This half of a robot's upper arm carries no drive: it steadies both joints and leads the wires past them. Datum: shoulder axis, y toward the elbow; the driven half meets it at z = 0, with four M6 threads at x ±24, y 85 and 130 mm.

- Shoulder bearing: 116 mm outside, from z = 61 to 69. Elbow bearing at y = 310: 65 mm outside, z = 61 to 68. Both are already on their trunnions.
- Side load at the shoulder bearing: 1.0 kN.
- Wires come out through both bearings and run between them on the outside. At the shoulder they reach 43.6 mm from the axis.
- A lug on the elbow, 26 degrees wide at 43 mm radius and up to z = 68, swings through 261 degrees, from -40 to 221 degrees off x. Two buffers, 13 x 12 x 8 mm, must stop it; a runaway pushes with about 13 kN.
- A moulded cover closes the outside at z = 90.
- A lug on the turret, 86 mm from the shoulder axis and in a rubber boot up to z = 80, stops the shoulder joint (J2) at both ends of its swing, from 30 down to -185 degrees off x: it meets this half's edge at 30 and a lump on this half at -185. The drive peaks at 204 N m; the driven half meets a second lug.
- With the elbow joint (J3) folded right down, the forearm dips into the web. It turns within 64 mm of its own axis, which then lies at z = 0 and passes x -111, y 110 and x -87, y 181 mm.
- The elbow motor's encoder, 48 mm across, comes through the web from the driven half at x = 0, y = 107.5, and ends at z = 10. The motor's two plugs go in at that end, and their wires reach it from the outside.
- A bracket for the wires stands on the end of the shoulder trunnion. Its foot and screws reach 52 mm from the axis and z = 75, and this half turns round them.
- Between the joints the wires are tied to a steel strip on three M3 screws, at x ±31, y 152 and x 16, y 215 mm. An earth lug has an M4 screw at x -22, y 222 mm. All four seats are at z = 78.

Two bearings that are already in place decide how this half is located. Its seats are bored 0.02 mm over the bearings' size, so it slides on by hand. The screw holes in the web are 6.6 mm for M6, and there are no dowels: the bearings set the position and the screws clamp it there. Dowels would fight the bearings.

It is cast in A356 in a gravity die, web upward, and milled from two sides. The walls are about 5.5 mm, but thinner in three places: 3.5 mm where the web is hollowed for the folded forearm, 2.8 to 3.0 mm between the elbow seat and the lug's track with its pockets, and 2.2 to 2.4 mm outside that track and its pockets.

The outside is an open tray for the wires, with threads round its rim for the cover. A 91 mm opening at the shoulder leaves them 1.9 mm; the one at the elbow is 60 mm.

Round the elbow seat runs a track for the lug, 15 mm wide and 9 mm deep, over 288 degrees. That is the swing plus the lug's own width and 0.7 degrees at each end. Each end widens into a pocket whose solid wall backs a buffer, so the 13 kN goes into the casting and not into a screw.

The part in CadQuery (millimetres):

```python
"""Support arm."""

import math
import cadquery as cq

UPPER_ARM = 310
ELBOW_OFFSET = 40
FOREARM = 305
J3_UP = 190
J3_DOWN = 71
WALL = 5.5
STOCK = 1.5
DRAFT = 1.5
SLOPE = math.tan(math.radians(DRAFT))
LEAD_IN = 0.5
SLIDE = 0.02
PITCH = {3: 0.5, 4: 0.7, 5: 0.8, 6: 1, 8: 1.25, 10: 1.5, 12: 1.75}
CLEAR = {3: 3.4, 4: 4.5, 5: 5.5, 6: 6.6, 8: 9}
DRILL_POINT = 140
B6810 = (50, 65, 7)
SHOULDER_BEARING = (100, 116, 8)
J3_BELT = (173, 40, 36)  # teeth of the belt, the driven and the driving pulley
BELT_PITCH = 3


def pitch_radius(teeth):
    return teeth * BELT_PITCH / (2 * math.pi)


def centres(belt):
    """The distance of the two pulleys."""
    teeth, driven, driver = belt
    r1, r2 = pitch_radius(driven), pitch_radius(driver)
    free = teeth * BELT_PITCH - math.pi * (r1 + r2)
    return (free + math.sqrt(free ** 2 - 8 * (r1 - r2) ** 2)) / 4


CHEEK_IN, CHEEK_OUT, CHEEK_FLOOR, CHEEK_PARTING = 60, 90, 65.5, 64
JOURNAL_Z = CHEEK_IN + 1
ARM_END_R, ARM_WAIST, WAIST_R, SHOULDER_R, SHOULDER_OUT = 53, 50, 1500, 68, 83
ARM_SIDE = ((0, 0, ARM_END_R), (ARM_WAIST + WAIST_R, UPPER_ARM / 2, -WAIST_R), (0, UPPER_ARM, ARM_END_R), (-ARM_WAIST - WAIST_R, UPPER_ARM / 2, -WAIST_R))
DOG_AT, DOG_R = (72, 156), 11  # the lump that meets the stop of J2
WEB = ((-15, 92.5, 25), (30, 80.5, 13), (21, 123.5, 21), (-8, 128.5, 18), (-22, 128, 18))  # at the seam of the two halves
WEB_FLARE, WEB_FLOOR, WEB_BOLTS, WEB_WINDOW = 46, 10.5, (48, 45), 52
HOLLOW_R, HOLLOW_WALL, HOLLOW_SPAN = 66.5, 3.5, (80, 155)  # the web's hollow about the folded forearm's axis, and from where to where along it
ARM_PAD, ARM_PADS, SPINE_PAD = 78, ((31, 152), (-31, 152)), (16, 215)
ELBOW_HUB, SHOULDER_WAY, ARM_EARTH = 75, 91, (-22, 222)
J3_STOP_R, J3_STOP_ANGLE, J3_LUG_FLANK, J3_STOP_GAP = 43, 150, 13, 0.7  # the lug's radial flanks lie so many degrees off its middle, the buffers so many past the range
TRACK_WIDTH, TRACK_DEPTH, BUFFER, BUFFER_SCREW = 15, 9, (13, 12, 8), 8  # the buffer's width, length and thickness
ARM_COVER_SCREWS = [(s * x, y) for x, y in ((47, 22), (45, 117), (45.5, 228), (47, 310)) for s in (1, -1)]


def polar(radius, angle, z=0):
    return cq.Vector(radius * math.cos(math.radians(angle)), radius * math.sin(math.radians(angle)), z)


def outline(corners, inset=0.0, z=0.0):
    """The wire of a band laid anticlockwise round circles (x, y, r); a negative r is a hollow."""
    circles, lines = [(cq.Vector(x, y, z), r - inset) for x, y, r in corners], []
    if len(circles) == 1:
        return cq.Wire.makeCircle(circles[0][1], circles[0][0], cq.Vector(0, 0, 1))
    for (a, ra), (b, rb) in zip(circles, circles[1:] + circles[:1]):
        way = b - a
        out = polar(1, math.degrees(math.atan2(way.y, way.x) - math.acos((ra - rb) / way.Length)))
        lines.append((a + out * ra, b + out * rb))
    edges = []
    for (start, end), (after, _) in zip(lines, lines[1:] + lines[:1]):
        edges += [cq.Edge.makeLine(start, end), cq.Edge.makeTangentArc(end, end - start, after)]
    return cq.Wire.assembleEdges(edges)


def slab(corners, *levels):
    """A solid through an outline at levels (z, inset), with straight flanks."""
    return cq.Workplane(obj=cq.Solid.makeLoft([outline(corners, inset, z) for z, inset in levels], True))


def drafted(corners, start, end, inset=0.0, edge=0.0):
    """A prism that narrows by the draft from z = start to end, where its edge is rounded."""
    prism = slab(corners, (start, inset), (end, inset + SLOPE * abs(end - start)))
    if edge:
        prism = prism.faces(">Z" if end > start else "<Z").edges().fillet(edge)
    return prism


def web(start, end, wall=0.0):
    """The web flares from the seam to the cheek, so that the fork ends in a round throat."""
    sections = []
    for k in range(5):
        z = start + (end - start) * k / 4
        flare = WEB_FLARE * (z / CHEEK_IN) ** 2 * (0.85 if wall else 1)
        shifts = ((0, 0), (0, 0), (0, flare), (0.15 * flare, flare), (0, 0))
        sections.append(outline([(x + dx, y + dy, r) for (x, y, r), (dx, dy) in zip(WEB, shifts)], wall - SLOPE * z, z))
    return cq.Workplane(obj=cq.Solid.makeLoft(sections))


def web_hollow(wall=0.0):
    """The forearm rolls in it while J3 is folded right down."""
    start, end = HOLLOW_SPAN
    return (
        cq.Workplane("YZ", origin=(start, 0, 0))
        .circle(HOLLOW_R + wall)
        .extrude(end - start)
        .translate((-FOREARM, ELBOW_OFFSET, 0))
        .rotate((0, 0, 0), (0, 0, 1), J3_DOWN)
        .translate((0, UPPER_ARM, 0))
    )


def cheek(corners, top):
    """A slab that is drafted both ways from the parting."""
    return slab(corners, *((z, SLOPE * abs(z - CHEEK_PARTING)) for z in (CHEEK_IN, CHEEK_PARTING, top)))


def turned(profile):
    """A profile (r, z) revolved about z."""
    return cq.Workplane("XZ").polyline(profile).close().revolve(360, (0, 0, 0), (0, 1, 0))


def discs(points, z, d, height):
    """Round cuts from the level z, up or down."""
    return cq.Workplane("XY", origin=(0, 0, z)).pushPoints(points).circle(d / 2).extrude(height)


def fitted(y, z, d, height):
    """A bore that is finished to H7 and has a lead-in at its mouth z."""
    r, lead = d / 2, math.copysign(LEAD_IN, height)
    return turned([(0, 0), (r + LEAD_IN, 0), (r, lead), (r, height), (0, height)]).translate((0, y, z))


def tapped(points, z, d, depth):
    """Tapped holes down from the level z."""
    r, drill, deep = d / 2, round(d - PITCH[d], 1) / 2, depth + 2.5 * PITCH[d]
    tip = deep + drill / math.tan(math.radians(DRILL_POINT / 2))
    tool = turned([(0, 0), (r, 0), (r, -depth), (drill, -depth), (drill, -deep), (0, -tip)]).val()
    return cq.Workplane("XY", origin=(0, 0, z)).pushPoints(points).eachpoint(lambda place: tool.moved(place), True)


J3_MOTOR_Y = UPPER_ARM - centres(J3_BELT)
TRUNNION_END = JOURNAL_Z + SHOULDER_BEARING[2]

# the casting
rim, dog = CHEEK_OUT + STOCK, polar(*DOG_AT)
blends = [polar(SHOULDER_R + 8.2, DOG_AT[1] + turn) for turn in (-15, 15)]
shoulder = [(0, 0, SHOULDER_R), (blends[0].x, blends[0].y, -8), (dog.x, dog.y, DOG_R), (blends[1].x, blends[1].y, -8)]
arm = (
    cheek(ARM_SIDE, rim)
    .union(cheek(shoulder, SHOULDER_OUT).faces(">Z").edges().fillet(9))
    .union(web(-STOCK, CHEEK_IN + 1).cut(web_hollow()))
)

# the room under the cover and in the web, less its bosses
room = (
    drafted(ARM_SIDE, rim, CHEEK_FLOOR, WALL, 3)
    .cut(drafted([(0, UPPER_ARM, ARM_END_R + 1)], CHEEK_IN, ELBOW_HUB, edge=3))
    .cut(drafted([(0, 0, SHOULDER_R - 5)], CHEEK_IN, SHOULDER_OUT - 2, edge=3))
)
for x, y in (SPINE_PAD, ARM_EARTH):
    room = room.cut(drafted([(x, y, 6.5)], CHEEK_IN, ARM_PAD + 1))
room = room.union(web(WEB_FLOOR + 1, CHEEK_FLOOR + 4, WALL).cut(web_hollow(HOLLOW_WALL)))  # its floor has stock for the screws' seats
for x, y in ARM_PADS:
    room = room.cut(drafted([(x, y, 7), (1.6 * x, y, 7)], WEB_FLOOR, ARM_PAD + 1))
for x, y in ARM_COVER_SCREWS:
    room = room.cut(drafted([(x, y, 6), (1.2 * x, y, 6)], CHEEK_IN, rim + 1))

arm = (
    arm.cut(room)
    .cut(drafted([(0, 0, 52)], CHEEK_IN, ELBOW_HUB - 1, edge=3))
    .cut(drafted([(0, UPPER_ARM, 27)], CHEEK_IN, ELBOW_HUB - WALL, edge=3))
)

J3_AXIS = cq.Vector(0, UPPER_ARM, 0)
WEB_SCREWS = [(i * WEB_BOLTS[0] / 2, J3_MOTOR_Y + j * WEB_BOLTS[1] / 2) for i in (-1, 1) for j in (-1, 1)]
SPINE_SCREWS = [*ARM_PADS, SPINE_PAD]
TRACK_ENDS = [J3_STOP_ANGLE + s * (turn + J3_LUG_FLANK + J3_STOP_GAP) for s, turn in ((-1, J3_UP), (1, J3_DOWN))]
BUFFERS = [cq.Plane(J3_AXIS + polar(J3_STOP_R, angle, CHEEK_IN), polar(s, angle), (0, 0, 1)) for s, angle in zip((-1, 1), TRACK_ENDS)]
BUFFER_SCREWS = [place.toWorldCoords((0, BUFFER_SCREW)).toTuple()[:2] for place in BUFFERS]
BUFFER_FLOOR = CHEEK_IN + TRACK_DEPTH + WALL


def buffer_seat(place):
    """It backs the buffer, and leaves it room to spread."""
    return (
        cq.Workplane(place)
        .center(0, (BUFFER[1] - 4) / 2)
        .rect(TRACK_WIDTH + 0.4, BUFFER[1] + 4)
        .extrude(TRACK_DEPTH)
        .edges("|Z")
        .fillet(3)
    )


def stop_track():
    """A round-ended slot along an arc about the axis of J3."""
    first, last = TRACK_ENDS
    middle = (first + last) / 2
    inner, outer = J3_STOP_R - TRACK_WIDTH / 2, J3_STOP_R + TRACK_WIDTH / 2
    start = polar(outer, first)
    return (
        cq.Workplane("XY", origin=(0, UPPER_ARM, CHEEK_IN))
        .moveTo(start.x, start.y)
        .threePointArc(polar(outer, middle), polar(outer, last))
        .threePointArc(polar(J3_STOP_R, last) + polar(TRACK_WIDTH / 2, last + 90), polar(inner, last))
        .threePointArc(polar(inner, middle), polar(inner, first))
        .threePointArc(polar(J3_STOP_R, first) + polar(TRACK_WIDTH / 2, first - 90), start)
        .close()
        .extrude(TRACK_DEPTH)
    )


# its two bearings locate it, and the web screws clamp it where they put it
arm = (
    arm.cut(discs([(0, 0)], CHEEK_OUT, 1000, 10))  # cover seat
    .cut(discs([*SPINE_SCREWS, ARM_EARTH], ARM_PAD, 15, 2))  # seats of harness spine and earth lug
    .cut(tapped([ARM_EARTH], ARM_PAD, 4, 8.5))  # earth screw
    .cut(tapped(SPINE_SCREWS, ARM_PAD, 3, 8))  # harness spine screws
    .cut(tapped(ARM_COVER_SCREWS, CHEEK_OUT, 4, 8.5))  # cover screws
    .cut(discs(WEB_SCREWS, WEB_FLOOR, 11, 2))  # seats of the web screws
    .cut(discs(BUFFER_SCREWS, BUFFER_FLOOR, 7, 2))  # seats of the buffer screws
    .cut(discs(BUFFER_SCREWS, BUFFER_FLOOR, CLEAR[3], -WALL - 1))  # buffer screws
    .cut(fitted(UPPER_ARM, ELBOW_HUB, B6810[1] - 5, -WALL - 3))  # cable way of J3
    .cut(discs([(0, 0)], 0, 1000, -10))  # seam of the web
    .cut(discs([(0, J3_MOTOR_Y)], 0, WEB_WINDOW, WEB_FLOOR + 2))  # window for the encoder
    .cut(discs(WEB_SCREWS, 0, CLEAR[6], WEB_FLOOR + 1))  # web screws
    .cut(discs([(0, 0)], CHEEK_IN, SHOULDER_BEARING[1] - 5, ELBOW_HUB + 1 - CHEEK_IN))  # room for the shoulder bracket
    .cut(discs([(0, 0)], ELBOW_HUB - 1, SHOULDER_WAY, SHOULDER_OUT - ELBOW_HUB))  # cable way of J2
    .cut(fitted(0, CHEEK_IN, SHOULDER_BEARING[1] + SLIDE, TRUNNION_END - CHEEK_IN + 0.5))  # seat of the shoulder bearing
    .cut(fitted(UPPER_ARM, CHEEK_IN, B6810[1] + SLIDE, B6810[2] + 1.5))  # seat of the elbow bearing
    .cut(stop_track())  # track of the J3 stop
)
for place in BUFFERS:
    arm = arm.cut(buffer_seat(place))

result = arm
```
